Design the gripping skin for a robot hand's palm. It covers a pressure-sensing film and must pass touch through to it. Fingers press objects against it with up to 120 N.

Origin at the wrist centre, x to the thumb, y to the back, z to the fingers. The shell beneath is 1.5 mm thick. Its front, as z: left, right edge; y at left, middle, right:
32: -41.4, 41.8; -22, -23.6, -19.5
56: -44.2, 44.5; -15.5, -16.7, -15.3
90: -45.1, 45; -10.7, -11.5, -10.7

It has 2.4 mm holes at (x,z) (-26,35), (-6,35), (4.4,55), (-33,104.4), (0,106), (34,105.6).

The film, 0.2 mm thick, fills (-35,38.5), (-3,38.5), (8,73.5), (40,73.5), (40,102.5), (-40,102.5), (-40,60), its corners rounded by 6, 6, 12, 2, 2, 2 and 30 mm in that order.

Stay above z = 30 and below 112, falling to 107 at the left edge. At the sides stay in front of y = -2.7, where the back shell begins. The thumb needs x > 15 below z = 62. 500 yearly.

The pad has to grip, yield and stay in register with the film. It is nitrile rubber, pressed in a mould to the shell's own curve, so it lies on without being stretched.

It is about 1.5 mm thick. A pocket 0.23 mm deep takes the 0.2 mm film and leaves about 1.25 mm of rubber over it. Round the film the pad lies on the shell, where it can be bonded out to its edges.

Six pegs, 2.4 mm thick, place it in the shell's holes. Their heads taper from 3.3 to 2 mm, so they push through the wall and button behind it.

Over the film, rounded nubs stand 0.35 mm proud in staggered rows, 3.5 mm apart across and 3.05 mm along. They give grip and concentrate the touch. On the thumb's side the outline is cut back, with a 20 mm radius in the corner, to leave the thumb its room.

The part in build123d (millimetres):

```python
"""Palm pad."""

import math
from functools import cache
from build123d import *

PLAY = 0.05
WALL, FILM_T, NUB_H = 1.5, 0.2, 0.35
PALM_ROWS = [(7, -29.8, 29.8, -13.5, -28.6, -13.5, 15), (10, -31, 31, -15, -29.6, -15, 16), (15, -33.3, 33.3, -18, -28.4, -17.5, 16),
             (24, -38, 38.6, -21, -25.6, -19.5, 15), (32, -41.4, 41.8, -22, -23.6, -19.5, 15), (42, -42.8, 43.6, -20.3, -21.5, -18, 14),
             (56, -44.2, 44.5, -15.5, -16.7, -15.3, 10.5), (70, -45, 44.8, -12.3, -13.3, -12.3, 8), (90, -45.1, 45, -10.7, -11.5, -10.7, 6.6),
             (114, -45.1, 45, -10.2, -10.9, -10.2, 6.4)]
PAD_OUTLINE = [(-60, 30.5), (4, 31.5, 7), (8.5, 71, 20), (60, 69.5), (60, 108.6), (0, 110, 200), (-60, 105)]
SENSED_AREA = [(-35, 38.5, 6), (-3, 38.5, 6), (8, 73.5, 12), (40, 73.5, 2), (40, 102.5, 2), (-40, 102.5, 2), (-40, 60, 30)]
NUB_PITCH = (3.5, 3.05)
PAD_PEGS, PEG_D, PEG_HEAD = [(-26, 35), (-6, 35), (4.4, 55), (-33, 104.4), (0, 106), (34, 105.6)], 2.4, 3.3


def turned(point, about, degrees):
    c, s, a, b = math.cos(math.radians(degrees)), math.sin(math.radians(degrees)), point[0] - about[0], point[1] - about[1]
    return about[0] + a * c - b * s, about[1] + a * s + b * c


def heading(a, b):
    return math.degrees(math.atan2(b[1] - a[1], b[0] - a[0]))


def step(point, degrees, length):
    return turned((point[0] + length, point[1]), point, degrees)


def corners(points):
    """Each corner of an outline, anticlockwise: place, radius, the heading into it and the turn that it makes."""
    if sum(a[0] * b[1] - b[0] * a[1] for a, b in zip(points, [*points[1:], points[0]])) < 0:
        points = points[::-1]
    for a, p, b in zip([points[-1], *points[:-1]], points, [*points[1:], points[0]]):
        yield p[:2], (p[2] if len(p) > 2 else 0), heading(a, p), (heading(p, b) - heading(a, p) + 180) % 360 - 180


def inset(points, by):
    """The outline moved inward."""
    return [(*step(p, way + turn / 2 + 90, by / math.cos(math.radians(turn / 2))), r and max(r - math.copysign(1, turn) * by, 0.3))
            for p, r, way, turn in corners(points)]


def joined(runs, plane):
    """A sketch from corners (one point) and arcs (three points), with straight lines between them."""
    runs, edges = [[plane.from_local_coords(p) for p in run] for run in runs], []
    for run, after in zip(runs, [*runs[1:], runs[0]]):
        if len(run) == 3:
            edges.append(Edge.make_three_point_arc(*run))
        if (run[-1] - after[0]).length > 1e-6:
            edges.append(Edge.make_line(run[-1], after[0]))
    return Face(Wire(edges))


def sketch(points, plane=Plane.XY):
    """A polygon; a third number rounds that corner."""
    runs = []
    for p, r, way, turn in corners(points):
        half = math.radians(abs(turn) / 2)
        crown = step(p, way + turn / 2 + math.copysign(90, turn), r / math.cos(half) - r)
        runs.append([step(p, way, -r * math.tan(half)), crown, step(p, way + turn, r * math.tan(half))] if r else [p])
    return joined(runs, plane)


def front(y=0):
    """Sketch plane in x and z; it extrudes toward -y."""
    return Plane.XZ.offset(-y)


def level(z=0):
    return Plane.XY.offset(z)


X = Vector(1, 0, 0)
Y = Vector(0, 1, 0)
CUT, KEEP = Mode.SUBTRACT, Mode.INTERSECT


def rod(d, start, way, length, end_d=None):
    plane = Plane(Vector(start), z_dir=way)
    return Solid.make_cylinder(d / 2, length, plane) if end_d is None else Solid.make_cone(d / 2, end_d / 2, length, plane)


def even(rows, count):
    """Rows at even steps, on curves that pass through the given ones and never overshoot them."""
    spans = [math.hypot(b[0] - a[0], max(abs(v - u) for u, v in zip(a[1:], b[1:]))) for a, b in zip(rows, rows[1:])]
    rates = [[(v - u) / h for u, v in zip(a, b)] for a, b, h in zip(rows, rows[1:], spans)]
    slopes = [rates[0], *([2 * p * q / (p + q) if p * q > 0 else 0 for p, q in zip(a, b)] for a, b in zip(rates, rates[1:])), rates[-1]]
    for i in range(count):
        s, k = i * sum(spans) / (count - 1), 0
        while k < len(spans) - 1 and s > spans[k]:
            s, k = s - spans[k], k + 1
        t, h = s / spans[k], spans[k]
        yield [(1 + 2 * t) * (1 - t) ** 2 * a + t * (1 - t) ** 2 * h * p + t * t * (3 - 2 * t) * b + t * t * (t - 1) * h * q
               for a, b, p, q in zip(rows[k], rows[k + 1], slopes[k], slopes[k + 1])]


def lofted(section, rows, count=16):
    """A smooth solid through the section of each row."""
    return Solid.make_loft([section(*row).outer_wire() for row in even(rows, count)])


def nubs(body, starts, way, radius=1.0):
    """Grip nubs, where lines from the starts meet the body."""
    balls = []
    for start in starts:
        point, normal = min(body.find_intersection_points(Axis(start, way)), key=lambda hit: (hit[0] - Vector(start)).length)
        centre = point - normal * (radius - NUB_H)
        balls.append(Solid.make_sphere(radius, Plane(centre, x_dir=-normal, z_dir=normal.cross(X))))
    return balls


def moulding(body, room, trim, *windows):
    with BuildPart() as piece:
        add(body)
        add(trim, mode=KEEP)
        add(room, mode=CUT)
        for window in windows:
            add(window, mode=CUT)
    return piece.part


def crowned(a, apex, b, reach):
    """The corner apex between a and b, rounded over reach to each side."""
    turn = abs((heading(apex, b) - heading(a, apex) + 180) % 360 - 180)
    return (*apex, reach / math.tan(math.radians(turn / 2)))


@cache
def palm_body(wall=0.0):
    def section(z, left, right, y_left, y_mid, y_right, r):
        a, b = (left + 0.6, y_left, r), (right - 0.6, y_right, r)
        return sketch(inset([(left - 0.2, 6), a, crowned(a, (0, y_mid), b, 12), b, (right + 0.2, 6)], wall), level(z))
    return lofted(section, PALM_ROWS, 24)


def through_palm(outline):
    return Solid.extrude(sketch(outline, front(-3)), Y * -40)


def palm_pad_parts():
    area, (across, up) = sketch(inset(SENSED_AREA, -1)), NUB_PITCH
    spots = [(across * (i + k % 2 / 2), 39.5 + up * k) for k in range(21) for i in range(-12, 12)]
    body = palm_body(-WALL).fuse(*nubs(palm_body(-WALL), [(x, -50, z) for x, z in spots if area.is_inside((x, z, 0))], Y, 1.4))
    room = palm_body(-0.02).fuse(palm_body(-FILM_T - PLAY) & through_palm(inset(SENSED_AREA, -0.3)))
    for x, z in PAD_PEGS:  # their heads button through the shell
        inner = min(hit.Y for hit, _ in palm_body(WALL).find_intersection_points(Axis((x, 0, z + PEG_HEAD / 2), Y))) + 0.02
        room = room.cut(rod(PEG_D, (x, inner, z), -Y, 6)).cut(rod(PEG_HEAD, (x, inner, z), Y, 1.1, PEG_D - 0.4))
    return body, room, through_palm(PAD_OUTLINE)


result = moulding(*palm_pad_parts())
```
